Under a steel workbench, four welded rails of 50 mm square tube frame an opening 924 mm wide and 530 mm deep. Close it with a shelf for a control unit of 17 kg, about 170 N, which stands on four feet and is lifted over the front rail and out for service. The shelf also bonds the bench to earth: an M4 press-in stud goes 32 mm right of the opening's centre and 230 mm behind it. The bench is powder coated after welding. 25 shelves a year.

A flat plate is enough, because the rails hold it on all four sides. I use 3 mm S235, laser cut to 922 x 528 mm with 3 mm corner radii, and weld it between the rails. A plate of the opening's full size would have no gap and would not drop in between welded rails, so I leave 1 mm on each side for the weld to bridge.

Thickness comes from sag. With the whole 170 N at the centre and the edges free to turn, 3 mm steel sags about 1.5 mm; 2 mm steel would sag about 5 mm. The real load stands on four feet and the edges are welded, so it will be less.

The plate is left flat, without folds. The only hole is 4 mm across, for the earth stud. It is drilled, as a press-in stud wants a clean, round hole. Powder coat insulates, and in the earth joint it could cut the bench off from earth. I therefore have the stud's place masked before coating, 14 mm across on both faces and in the hole, so that stud and earth terminal meet bare steel. What stays bare round the joint is greased once the nut is tight, against rust.

The part in build123d (millimetres):

```python
"""Shelf."""

from functools import cache
from build123d import *

CUT = Mode.SUBTRACT
ALONG_Y = Rot(-90, 0, 0)
TO_FRONT = Rot(90, 0, 0)
OVER = Rot(180, 0, 0)
BENCH_L = 1560
BENCH_D = 630
TUBE = 50
RACK_BAY = 486  # EIA-310 asks 483.4 between the legs; the rest is room for welding and coat
SHELF_BAY = BENCH_L - RACK_BAY - 3 * TUBE
CROSS_L = BENCH_D - 2 * TUBE
SHELF_X = BENCH_L - TUBE - SHELF_BAY / 2
SHELF_Z = 312
SHELF_T = 3
SHELF_GAP = 1  # on each side, to drop in between the welded rails; the weld bridges it
SHEET = 1.5
CASE_D = 405
CASE_H = 260
PANEL_T = 3
CASE_T = 2
CASE_FOOT = 8
CASE = Pos(1122, 57, SHELF_Z + CASE_FOOT)
STUD_D = 4
STUDS = [
    ("Case floor", CASE * Pos(-180, 325, 0), CASE_T), ("Front panel", CASE * Pos(150, 0, 45) * ALONG_Y, PANEL_T),
    ("Rear panel", CASE * Pos(-100, CASE_D, 125) * TO_FRONT, PANEL_T), ("Rear panel", CASE * Pos(-80, CASE_D - PANEL_T, 45) * ALONG_Y, PANEL_T),
    ("Case cover", CASE * Pos(-120, 300, CASE_H) * OVER, SHEET), ("Shelf", Pos(1080, 545, SHELF_Z - SHELF_T), SHELF_T),
]


def stud_holes(sheet, origin):
    for name, place, t in STUDS:
        if name == sheet:
            add(origin.inverse() * place * Solid.make_cylinder(STUD_D / 2, t), mode=CUT)


@cache
def make_shelf():
    with BuildPart() as shelf:
        with BuildSketch():
            RectangleRounded(SHELF_BAY - 2 * SHELF_GAP, CROSS_L - 2 * SHELF_GAP, SHELF_T)
        extrude(amount=-SHELF_T)
        stud_holes("Shelf", Pos(SHELF_X, BENCH_D / 2, SHELF_Z))  # masked before coating, 14 across on both faces and in the hole
    return shelf.part


result = make_shelf()
```
